Needed: the middle body of a servo motor, 12,000 a year. It holds the wound stator, carries off some 120 W and joins both end pieces. Datum: front face, z = 0, negative rearward; x right, y up from the shaft's axis, seen from the front.

- Stator: 76.09 outside, from z −26 to −77.1, with a groove 4.1 wide and 1.7 deep along its lowest line. It goes in from the front, led by parts up to 74.4 across, which are notched in line with the groove wherever they are wider than 72.8. Peak torque 7.91 N m, also hot.
- Front end piece: spigot 75.95 × 5.6; M4 screws on a 94 circle at 30°, 120°, 210°, 300°, 12.3 deep; 3 mm dowel at (−17, −41).
- Rear end piece at z −100.8: spigot 74.95 × 5.6; M3 screws at (±41, 24) and (±40.2, −21.5), up to 9.7 deep; dowel at (41, 0).
- M6 screws on a 100 circle at 45° must be reachable behind the front piece.
- Stay within 89.4 square, the size of the front piece.

The outline can stay the same over the whole length, so an extrusion suits: it needs no draft, and 6063 conducts heat well. It is sawn to 100.8 mm and bored.

The front bore is 76 mm, which grips the 76.09 mm stator once the warm housing cools. At z −77.1 it steps down to 75 mm. That leaves a 0.5 mm shoulder for the stack and still passes the 74.4 mm parts.

Heat eases the grip, because aluminium grows more than steel. Two holes in the underside therefore take 4 mm pins that reach 1.4 mm into the stator's groove. At 7.91 N m they carry 7.91 / (2 × 0.0373) = 106 N each.

The body is 89.2 mm across, with corners recessed to 28 mm each way and rounded at 7 mm, which frees the M6 heads. The wall is still 4.5 mm there. The full-width sides hold all the end threads.

The model, in FreeCAD:

```python
"""Stator housing. Z = 0 is its front face.

STACK_FRONT and KEY_PINS_Z count from the motor's mounting face, which lies FLANGE_T further forward.
"""

import FreeCAD as App
import Part
from FreeCAD import Vector
from math import cos, radians, sin, tan

FLANGE_T = 9.9
TIE_R, TIE_ANGLE = 47, 30
LEAD_IN = 0.6
HOUSING_L, HALF, SHOULDER, RECESS_R = 100.8, 44.6, 28, 7
RAIL, PANEL, GROOVE = 19, 9.7, (41.7, 15.5)
STATOR_D = 76
REAR_BORE = 75
TIE_TAP, TIE_DRILL = 14, 17
REAR_TAP, REAR_DRILL = 11, 13.5
DOWEL, FRONT_DOWEL, REAR_DOWEL = (3, 10), (-17, -41), (41, 0)  # ISO 2338 m6; they clock flange and rear housing
DOWEL_GRIP = 0.02
DOWEL_DEPTH = 6
KEY_PIN, KEY_PINS_Z = (4, 8), (-48, -74)  # ISO 2338 m6, through the underside into the stator's groove
UPPER_SCREW, LOWER_SCREW = (41, 24), (40.2, -21.5)
SHEETS = 146
SHEET_T = 0.35
STACK_FRONT = -35.9
STACK = SHEETS * SHEET_T
STACK_REAR = STACK_FRONT - STACK


def polar(r, angle):
    return r * cos(radians(angle)), r * sin(radians(angle))


def slope(angle):
    return tan(radians(angle))


def both_sides(half):
    """The whole outline of which half is the right side, from the top down."""
    return [*half, *[(-p[0], *p[1:]) for p in reversed(half)]]


def profile(corners):
    """A face through corners (x, y, radius)."""
    points = [Vector(x, y, 0) for x, y, r in corners]
    arcs = []
    for i, (x, y, r) in enumerate(corners):
        p = points[i]
        to_last = (points[i - 1] - p).normalize()
        to_next = (points[(i + 1) % len(points)] - p).normalize()
        half_angle = to_last.getAngle(to_next) / 2
        reach = r / tan(half_angle)
        middle = (to_last + to_next).normalize() * (r / sin(half_angle) - r)
        arcs.append((p + to_last * reach, p + middle, p + to_next * reach))
    edges = []
    for i, arc in enumerate(arcs):
        edges.append(Part.Arc(*arc).toShape())
        edges.append(Part.LineSegment(arc[2], arcs[(i + 1) % len(arcs)][0]).toShape())
    return Part.Face(Part.Wire(edges))


def section(corners):
    """A half section of (radius, z), ready to be revolved about Z."""
    points = [Vector(r, 0, z) for r, z in corners]
    return Part.Face(Part.makePolygon(points + points[:1]))


def drilled(d, depth, tap=0, tap_depth=0):
    """The room of a blind hole that runs from the origin toward -Z, with its thread at the major diameter."""
    mouth = [(tap / 2, 0), (tap / 2, -tap_depth), (d / 2, -tap_depth)] if tap else [(d / 2, 0)]
    half = section([(0, 0), *mouth, (d / 2, -depth), (0, -depth - d / 2 / slope(59))])
    return half.revolve(Vector(0, 0, 0), Vector(0, 0, 1), 360)


def dowel_hole(d, depth):
    """The room of a blind hole with a lead-in, from the origin toward -Z."""
    half = section([(0, 0), (d / 2 + 0.3, 0), (d / 2, -0.3), (d / 2, -depth), (0, -depth - d / 2 / slope(59))])
    return half.revolve(Vector(0, 0, 0), Vector(0, 0, 1), 360)


def placed(shape, x, y, z=0, turn=0):
    """A copy of shape, turned about X and then moved to (x, y, z)."""
    placement = App.Placement(Vector(x, y, z), App.Rotation(Vector(1, 0, 0), turn))
    return shape.transformed(placement.toMatrix())


TIE_HOLES = [polar(TIE_R, TIE_ANGLE + 90 * k) for k in range(4)]
UPPER_HOLES, LOWER_HOLES = ([(side * x, y) for side in (1, -1)] for x, y in (UPPER_SCREW, LOWER_SCREW))


def housing_outline():
    upper = [(SHOULDER, HALF, 2.5), (SHOULDER, SHOULDER, RECESS_R), (HALF, SHOULDER, 1), (HALF, RAIL, 0.6), (*GROOVE, 0.8), (HALF, PANEL, 1.5)]
    return both_sides(upper + [(x, -y, r) for x, y, r in reversed(upper)])


front, rear, shoulder = STATOR_D / 2, REAR_BORE / 2, STACK_REAR + FLANGE_T
housing = profile(housing_outline()).extrude(Vector(0, 0, -HOUSING_L))

# the stack stops on the step between the two bores
bore = section([(0, 0), (front + LEAD_IN, 0), (front, -2 * LEAD_IN), (front, shoulder), (rear, shoulder), (rear, 2 * LEAD_IN - HOUSING_L),
                (rear + LEAD_IN, -HOUSING_L), (0, -HOUSING_L)])
housing = housing.cut(bore.revolve(Vector(0, 0, 0), Vector(0, 0, 1), 360))

tie_hole = drilled(3.3, TIE_DRILL, 4, TIE_TAP)
holes = [placed(tie_hole, x, y) for x, y in TIE_HOLES]
rear_hole = drilled(2.5, REAR_DRILL, 3, REAR_TAP)
holes += [placed(rear_hole, x, y, -HOUSING_L, 180) for x, y in UPPER_HOLES + LOWER_HOLES]

# seats of the two dowels and of the stator's key pins
dowel_seat = dowel_hole(DOWEL[0] - DOWEL_GRIP, DOWEL_DEPTH)
holes += [placed(dowel_seat, *FRONT_DOWEL), placed(dowel_seat, *REAR_DOWEL, -HOUSING_L, 180)]
key_seat = dowel_hole(KEY_PIN[0] - DOWEL_GRIP, KEY_PIN[1])
holes += [placed(key_seat, 0, -HALF, z + FLANGE_T, 90) for z in KEY_PINS_Z]

result = housing.cut(holes).removeSplitter()
Part.show(result)
```
